- The backbone of a robot's upper arm, between shoulder and elbow forks.
- Datum: shoulder axis, x along the arm, z up, y along the axis. The elbow axis is parallel, at x = 282.4, z = -38.7.
- Two fork ears at each end lie on faces y = ±13. Each has a tongue 15.92 wide and 5 high, 33.5 to 59 mm from its axis, and two M4 screws at 39.5 and 49.5. The tongues are set in medium retaining compound, on bare flanks. The elbow's ears point back at 32° to x.
- Joint barrels turn within 33 mm of both axes.
- Covers: M2.5 screws at (96, -4) and (185, -4), both sides.
- Rubber pads, 6 x 14 x 1.5, end at (30, 32.5) facing up and at (243.4, -41.1) facing down, 5° off level.
- A wire bundle crosses from side to side near x = 200.
- 36 N m peak, bending or twisting.
- 200 a year, light.

The elbow lies below the beam's line, so the beam runs straight and then bends 32° to meet its ears. It is milled from 6061 in one piece, 26 mm wide and 25 deep.

Pockets from both sides leave 2.5 mm flanges and an 8 mm web. The web is there for twist. Ribs between the pockets, at x = 96 and 185, take the cover screws.

The last pocket, x = 188 to 214, goes right through for the wires, and is a weak section. In twist each flange there takes 36 / 0.0225 = 1,600 N sideways. Over half the window's 26 mm that bends it with 21 N m, or 74 MPa, well inside what 6061-T6 bears. The web of the other pockets is worked harder in twist: with flanges and web together at 3,700 mm⁴, it sees 36,000 x 8 / 3,700 = 78 MPa of shear. That counts as 135 MPa of tension, about half of the 276 MPa at which 6061-T6 yields. Bending gives at most 64 MPa, when it acts sideways.

Slots 16 mm wide and 5.2 deep take the tongues. The compound fills the 0.08 mm of play between them, so a reversing torque finds none and the ears' screws only clamp. The slots' flanks are kept free of anodising for it. Two heels reach out to the pads. Pocket corners have a 5.2 mm radius for a 10 mm cutter.

The part in CadQuery (millimetres):

```python
"""Upper beam."""

import math
import cadquery as cq

UPPER_ARM = 285
UPPER_ARM_LEAN = 7.8  # the elbow stands off the beam's line
FOLD = 175  # forearm against upper arm at J3 = 0
PITCH = {2: 0.4, 2.5: 0.45, 3: 0.5, 4: 0.7, 5: 0.8, 8: 0.75, 12: 1}
BARREL = 62  # outside of the link
END_PLAY = 0.2
ELBOW_X = UPPER_ARM * math.cos(math.radians(UPPER_ARM_LEAN))
ELBOW_Z = -UPPER_ARM * math.sin(math.radians(UPPER_ARM_LEAN))
CRANK = 32
CRANK_L = -ELBOW_Z / math.sin(math.radians(CRANK))
KINK_X = ELBOW_X - CRANK_L * math.cos(math.radians(CRANK))
ELBOW_END = cq.Location((ELBOW_X, 0, ELBOW_Z), (0, 1, 0), 180 + CRANK)  # its x runs back along the crank
CROTCH_X = 33.5
EAR_END, TONGUE_W, TONGUE_T = 59, 16, 5
EAR_SCREWS = (39.5, 49.5)
BEAM_HALF, BEAM_T, BEAM_WEB, BEAM_FLANGE = 13, 25, 8, 2.5  # the web takes J1's torque when the arm stands upright
BEAM_POCKETS = [(63, 93), (99, 139), (142, 182), (188, 214)]  # the last is a window
SHELL_SCREWS = [(96, -4), (185, -4)]
REST_PAD = (6, 14, 1.5)  # the folded arm rests on one at each end of the beam
SHOULDER_REST, ELBOW_REST = (30, BARREL / 2 + 1.5), (39, -1)  # x and z in the upper arm, and in the forearm


def outline(*corners):
    """A polygon of (x, y) or (x, y, radius) corners."""
    sketch = cq.Sketch().polygon([c[:2] for c in (*corners, corners[0])])
    for x, y, r in (c for c in corners if len(c) > 2):
        sketch = sketch.reset().vertices(cq.selectors.NearestToPointSelector((x, y, 0))).fillet(r)
    return sketch.reset()


def pockets(x0, x1, width, depth):
    """Round-cornered pockets into both sides of the beam."""
    return (
        cq.Workplane("XZ")
        .workplane(offset=BEAM_HALF - depth)
        .center((x0 + x1) / 2, 0)
        .rect(x1 - x0, width)
        .extrude(depth)
        .edges("|Y")
        .fillet(5.2)
        .mirror("XZ", union=True)
    )


def from_elbow(x, z):
    spot = (ELBOW_END * cq.Location((x, 0, z))).toTuple()[0]
    return spot[0], spot[2]


def kink(z):
    """The crank's corner, z off the beam's middle."""
    return KINK_X + z * math.tan(math.radians(CRANK / 2)), z


def heels():
    """The seats of the rest pads, from the shoulder and from the elbow: they meet the shoulder's deck at J2 = 0 and the forearm at J3 = 0."""
    folded = cq.Location((0, 0, 0), (0, 1, 0), FOLD - 180 - CRANK)
    return [turned * cq.Location((x, 0, z - REST_PAD[2])) for turned, (x, z) in ((cq.Location(), SHOULDER_REST), (folded, ELBOW_REST))]


t, root = BEAM_T / 2, (CROTCH_X, TONGUE_W / 2 + 2)
(a, b), (c, d) = (
    [(heel * cq.Location((way * REST_PAD[0] / 2, 0, 0))).toTuple()[0][::2] for way in (-1, 1)]
    for heel in heels()
)
profile = outline(
    (CROTCH_X, -t), (*kink(-t), 10), (*from_elbow(d[0], t), 5.2), from_elbow(*d), from_elbow(*c), from_elbow(*root),
    from_elbow(CROTCH_X, -t), (*kink(t), 28), (b[0], t, 5.2), b, a, (a[0], 20), (*root, 5.2),
)
beam = cq.Workplane("XZ").placeSketch(profile).extrude(BEAM_HALF, both=True)

for x0, x1 in BEAM_POCKETS:
    web = 0 if (x0, x1) == BEAM_POCKETS[-1] else BEAM_WEB
    beam = beam.cut(pockets(x0, x1, BEAM_T - 2 * BEAM_FLANGE, BEAM_HALF - web / 2))

# Seats and screw holes of the ears, alike at both ends
ear_screws = cq.Workplane("XZ").pushPoints([(x, 0) for x in EAR_SCREWS]).circle(4 / 2).extrude(BEAM_HALF, both=True)
fork = pockets(0, EAR_END + 1, TONGUE_W, TONGUE_T + END_PLAY).union(ear_screws)
beam = beam.cut(fork).cut(fork.val().moved(ELBOW_END))

# Blind threads, drilled three pitches deeper
for diameter, depth in ((2.5, 7), (2.5 - PITCH[2.5], 7 + 3 * PITCH[2.5])):
    bores = (
        cq.Workplane("XZ")
        .workplane(offset=BEAM_HALF - depth)
        .pushPoints(SHELL_SCREWS)
        .circle(diameter / 2)
        .extrude(depth)
    )
    beam = beam.cut(bores).cut(bores.mirror("XZ"))

result = beam
```
